Please design the base plate of a 65 kg wheeled reception robot. Origin: robot centre on the floor, front at -y.

- Three casters bolt up against its underside at z 78, at (0, -243) and (±95, 186). Each has four M5 threads on a 38 mm square and trails 18 mm.
- The leg's two feet stand on top at x ±71, with M5 threads at y ±19 and ±57. The +x foot has two 4 mm dowels at y ±38.
- Two hinge lugs hang below at x ±137, with M5 screws at y -135 and -105.
- Wheel brackets pass through at y 40: necks 60 wide, from x ±184 outward. Their 88 mm heads above and 80 mm feet below must land on the plate as stops.
- Electrical units and cover pillars need M4 threads from above. So do the pillars of the two wheel springs, at x ±194, y -18 and 98; each spring pulls its pair up with about 160 N.
- The skirt and the dock's charging contacts are screwed on from below, also with M4. The contacts' cable needs a 12 mm hole at (-29, 165).
- The power board needs four M3 threads, 80 × 140 mm apart about (128, -72). The rear lidar is screwed on from below through four M3 clearance holes, 34 × 24 mm apart about (0, 228).

The front caster bears up to 240 N. The tyres' inner faces are at x ±213; covers limit y to -300 and 285. Indoors, 60 a year. Low weight is not wanted here: mass this near the floor steadies the robot.

Everything bolts to one flat level, so a single laser-cut plate does the job, with its holes drilled, tapped and reamed in a jig. I use 6 mm mild steel, painted black. It gives M4 screws up to 1.5 diameters of thread without nuts, and its 9 kg sits where weight is welcome.

The front caster's 240 N, up to 0.2 m ahead of the leg's first bolt, makes 48 N m. Over a section 418 wide and 6 thick that is about 19 MPa.

The outline is 418 × 546 mm and clears the tyres by 4 mm. Open notches, 68 wide, let the bracket necks through with 4 mm each side and leave 10 mm of plate under each end of the heads. Being open at the edge, they let the wheels go on from the side.

One dowel of the leg's foot sits in a round hole. The other sits in a 5 mm long slot, so their spacing need not be exact.

The model, in build123d:

```python
"""Chassis."""

from build123d import *

WHEEL_Y = 40
Z = Vector(0, 0, 1)
SUB = Mode.SUBTRACT
CLEAR = {2: 2.4, 2.5: 2.9, 3: 3.4, 4: 4.5, 5: 5.5, 6: 6.6, 8: 9}  # ISO 273 clearance holes


def corners(a, b):
    return [(u * a, v * b) for u in (-1, 1) for v in (-1, 1)]


def both(half):
    """An outline from its +x half."""
    return half + [(-x, y) for x, y in half[::-1] if x]


def rod(at, way, d, length):
    return Solid.make_cylinder(d / 2, length, Plane(at, z_dir=way))


def drill(spots, way, d, depth):
    add([rod(at, way, d, depth) for at in spots], mode=SUB)


def tap(holes):
    """Tapped holes, each as mouth, way, size and depth."""
    add([rod(*hole) for hole in holes], mode=SUB)


def on_z(points, z):
    return [(x, y, z) for x, y in points]


def outline(points, radius=0.0, grow=0.0):
    """A face in the xy plane with rounded corners, grown all round."""
    with BuildSketch(mode=Mode.PRIVATE) as shape:
        Polygon(*points, align=None)
        if radius:
            fillet(shape.vertices(), radius)
        if grow:
            offset(amount=grow)
    return shape.sketch.face()


SKIRT_WALL = 3
SKIRT_Z = 75
DOWEL_D = 4
DOWEL_FIT = 0.02
DOWEL_SLIP = DOWEL_D + DOWEL_FIT
DOWEL_SLOT = 5


def milled_slot(plane, length, width, depth):
    with BuildSketch(plane) as slot:
        SlotOverall(length, width)
    extrude(slot.sketch, depth, mode=SUB)


def dowel_seats(pair, way, depth):
    """The first dowel of a pair locates in a reamed hole; the second only clocks, in a slot that points at the first."""
    first, second = map(Vector, pair)
    drill([first], way, DOWEL_SLIP, depth)
    milled_slot(Plane(second, x_dir=second - first, z_dir=way), DOWEL_SLOT, DOWEL_SLIP, depth)


EAR_REACH = 7


def ear_holes(size):
    return [(0, way * (size[1] / 2 + EAR_REACH)) for way in (-1, 1)]


FACE_GAP = 2
CHASSIS_Z, CHASSIS_T = SKIRT_Z + SKIRT_WALL, 6
DECK_Z = CHASSIS_Z + CHASSIS_T
CHASSIS_EDGE = [(45, -282), (100, -266), (165, -212), (194, -155), (209, -80), (209, 90), (170, 192), (105, 248), (45, 264)]
CASTERS = [(0, -243), (-95, 186), (95, 186)]
CASTER_HOLES = corners(19, 19)
BRACKET_X = 184
BRACKET_T = 20
SWING_Y = -120
SWING_X = 130
SWING_BUSH = (8, 10, 12, 1)
SWING_LUG, SWING_LUG_BOLTS, SWING_PLAY = (12, 44, 25), (-15, 15), 0.15
SWING_LUG_X = SWING_X + SWING_PLAY + SWING_BUSH[3] + SWING_LUG[0] / 2
BRACKET_NECK = 30
NOTCH_X = 177
SPRING_X = BRACKET_X + BRACKET_T / 2
SPRING_PILLARS = [(0, -58), (0, 58)]
BATTERY = (128, 290, 86)
BATTERY_Y = 7
LIDAR_Y = -197
LIDAR_HOLES = corners(17, 12)
REAR_LIDAR_Y = 228
STAND_X = 33
PILLARS = [(203, -68), (184, -150)]
REAR_PILLAR = (22, 188)
HOOD_PILLARS = both([*PILLARS, REAR_PILLAR])
POWER_BOARD, POWER_AT = (90, 150), (128, -72)
POWER_HOLES = corners(POWER_BOARD[0] / 2 - 5, POWER_BOARD[1] / 2 - 5)
CONTACTOR, CONTACTORS = (52, 44, 56), [(126, 52), (126, 124)]
UNITS = {"Safety relay": ((23, 60, 70), (168, 128)), "Wheel driver": ((64, 110, 30), (-114, 62)), "Braking resistor": ((28, 50, 16), (-166, 128)), "Base computer": ((84, 100, 28), (-126, -92))}
DOCK, DOCK_AT, DOCK_CABLE, CABLE_HOLE = (24, 60, 14), (0, 135), (-29, 165), 12  # the robot backs onto the dock's tongue, which passes between the rear casters
PANEL_X = 68
PANEL_Y = 246
PANEL_FEET = [(x, -15) for x in (-20, 20)]
SKIRT_SCREWS = [(x, y) for x in (-176, 176) for y in (-40, 125)] + [(-70, -250), (70, -250)]
DROP_FOOT = [(-9, 40), (9, 40)]
DROP_X = 152
DROP_FRONT_Y = -243
DROP_REAR_Y = 230
DROP_TOE = 25
DROP_STANDS = [Pos(way * DROP_X, y, DECK_Z) * Rot(0, 0, way * turn) for y, turn in ((DROP_FRONT_Y, DROP_TOE), (DROP_REAR_Y, 180 - DROP_TOE)) for way in (-1, 1)]
PLATE_T, CHEEK_T = 6, 10
THIGH_X = 50
SHIN_X = THIGH_X + PLATE_T + FACE_GAP
CHEEK_X = SHIN_X + PLATE_T + FACE_GAP
CHEEK_BOLTS, CHEEK_DOWELS = (-57, -19, 19, 57), (-38, 38)
STRAP_HOLES = [(way * (BATTERY[1] / 2 + 17), y) for way in (-1, 1) for y in (-10, 10)]
STAND_HOLES = [(STAND_X + 17, way * 13) for way in (-1, 1)]


def moved(points, x, y):
    return [(x + u, y + v) for u, v in points]


def cheek_dowels(x, foot, ys):
    return [(x + CHEEK_T / 2, y, foot) for y in ys]


def rounded(w, h, r, x=0, y=0):
    return outline([(x - w / 2, y - h / 2), (x + w / 2, y - h / 2), (x + w / 2, y + h / 2), (x - w / 2, y + h / 2)], r)


m4 = SKIRT_SCREWS + HOOD_PILLARS + both(moved(PANEL_FEET, PANEL_X, PANEL_Y)) + moved(STAND_HOLES, 0, LIDAR_Y) + [(y, BATTERY_Y + x) for x, y in STRAP_HOLES]
m4 += [hole for size, at in (*UNITS.values(), *((CONTACTOR, at) for at in CONTACTORS)) for hole in moved(ear_holes(size), *at)]
m4 += [(DOCK_AT[0] + y, DOCK_AT[1]) for _, y in ear_holes(DOCK)] + [(p.X, p.Y) for frame in DROP_STANDS for at in DROP_FOOT for p in [(frame * Pos(*at)).position]]
m5 = [hole for at in CASTERS for hole in moved(CASTER_HOLES, *at)] + [(way * (CHEEK_X + CHEEK_T / 2), y) for way in (-1, 1) for y in CHEEK_BOLTS]
m4 += both(moved(SPRING_PILLARS, SPRING_X, WHEEL_Y))
with BuildPart() as chassis:
    with BuildSketch(Plane.XY.offset(CHASSIS_Z)):
        add(outline(both(CHASSIS_EDGE), 40))
        add([rounded(80, 2 * BRACKET_NECK + 8, 3, way * (NOTCH_X + 40), WHEEL_Y) for way in (-1, 1)], mode=SUB)
        with Locations(DOCK_CABLE):
            Circle(CABLE_HOLE / 2, mode=SUB)
    extrude(amount=CHASSIS_T)
    tap([(at, -Z, 4, CHASSIS_T) for at in on_z(m4, DECK_Z)] + [(at, -Z, 3, CHASSIS_T) for at in on_z(moved(POWER_HOLES, *POWER_AT), DECK_Z)])
    drill(on_z(m5, DECK_Z), -Z, CLEAR[5], CHASSIS_T)
    dowel_seats(cheek_dowels(CHEEK_X, DECK_Z, CHEEK_DOWELS), -Z, CHASSIS_T)
    drill(on_z(moved(LIDAR_HOLES, 0, REAR_LIDAR_Y), DECK_Z), -Z, CLEAR[3], CHASSIS_T)
    tap([((way * SWING_LUG_X, SWING_Y + y, CHASSIS_Z), Z, 5, CHASSIS_T) for way in (-1, 1) for y in SWING_LUG_BOLTS])

result = chassis.part
```
